Six fingers side by side form the moving contact of a breaker pole. Design one.

Datum is its 8 mm pin, with the contacts closed. Fins on both sides leave 6.2 for it. A silver-alloy tip, 2 thick, faces the fixed contact: its heel 14 behind the pin and 19 above, its toe 8.5 behind and 58 above. On opening, the finger rocks 10° and the toe parts last. Its back then lies on a ledge 8 in front of the pin, 21 to 33 below it. A spring pushes the back with 105 N, 20 above the pin. A 35 mm² braid leaves the lower end, forward and down.

Each finger carries 105 A. At the fault peak I estimate 290 N of repulsion at the heel, and the current itself should help to hold it shut.

Indoors; 36,000 a year. A tool must pay back in two years, and edges are deburred only by drum.

The spring's 105 N cannot hold the heel against 290 N of repulsion, so the fault current has to help. The tail reaches 45 below the pin to the braid, while the heel is only 19 above it. Force on the long tail therefore presses the heel on, with an estimated 220 N. Together that makes 325 N, still to be tested.

At 36,000 a year a blanking tool pays. The finger is blanked from 6 mm copper strip, which leaves 0.2 between the fins, and the drum takes off the burrs. The 8.1 pin hole is drilled, to give straight sides. Beside it the section is 9.4 x 6, so 105 / 56 = 1.9 A/mm².

The contact face slopes from heel to toe as a flat seat for the tip. The back is straight and lies at 10° to the closed position, so it rests flat on the ledge when open. The lower end is cut at 45° to the back and leads the braid forward in a wide loop. Silver plating follows brazing.

CAD program (CadQuery, mm):

```python
"""Contact finger. About its pin, as it stands when closed; with the poles open its back lies on the carrier's ledge."""

import math
import cadquery as cq


def polar(centre, radius, angle):
    return (centre[0] + radius * math.cos(math.radians(angle)), centre[1] + radius * math.sin(math.radians(angle)))


def heading(a, b):
    return math.degrees(math.atan2(b[1] - a[1], b[0] - a[0])) % 360


def swung(point, angle, centre=(0, 0)):
    return polar(centre, math.dist(centre, point), heading(centre, point) + angle)


SIDES = (-1, 1)
BAR_T = 15
CHAMBER_Y = (137, 250)
BLOCK_FACE_Y = CHAMBER_Y[1] - BAR_T
CONTACT_Y = BLOCK_FACE_Y - 3
FINGER_PIN = (218, 264)
FINGER_T = 6
FINGER_ROCK = 10
FINGER_BACK = 8
FINGER_TAIL = (-2, -45)
TIP_T, TIP_HEEL, TIP_TOE = 2, (CONTACT_Y - FINGER_PIN[0], 19), (CONTACT_Y - FINGER_PIN[0] - 5.5, 58)
TAIL_BEVEL = 45


tail = [polar(FINGER_TAIL, s * (FINGER_TAIL[0] + FINGER_BACK) / math.cos(math.radians(TAIL_BEVEL)), -TAIL_BEVEL) for s in SIDES]
back = [swung(point, FINGER_ROCK) for point in ((-FINGER_BACK, 26), *tail)]
heel, toe = ((u - TIP_T, v) for u, v in (TIP_HEEL, TIP_TOE))

# the slight bend above the tail, rounded at 20
bend = (9.5, -12)
slope = heading(back[2], bend)
run = 20 * math.tan(math.radians(slope - 90) / 2)

finger = (
    cq.Workplane("XY", origin=(0, 0, -FINGER_T / 2))
    .moveTo(*back[0])
    .lineTo(*back[1])
    .lineTo(*back[2])
    .lineTo(*polar(bend, -run, slope))
    .tangentArcPoint((bend[0], bend[1] + run), relative=False)
    .lineTo(9.5, 3)
    .lineTo(7.5, 12)
    .lineTo(*heel)
    .lineTo(*toe)
    .lineTo(-2, toe[1])
    .close()
    .moveTo(0, 0)
    .circle(8.1 / 2)
    .extrude(FINGER_T)
)
for u, v, radius in ((*back[0], 4), (9.5, 3, 8), (7.5, 12, 3), (-2, toe[1], 3)):
    finger = finger.edges("|Z").edges(cq.selectors.NearestToPointSelector((u, v, 0))).fillet(radius)

result = finger
```
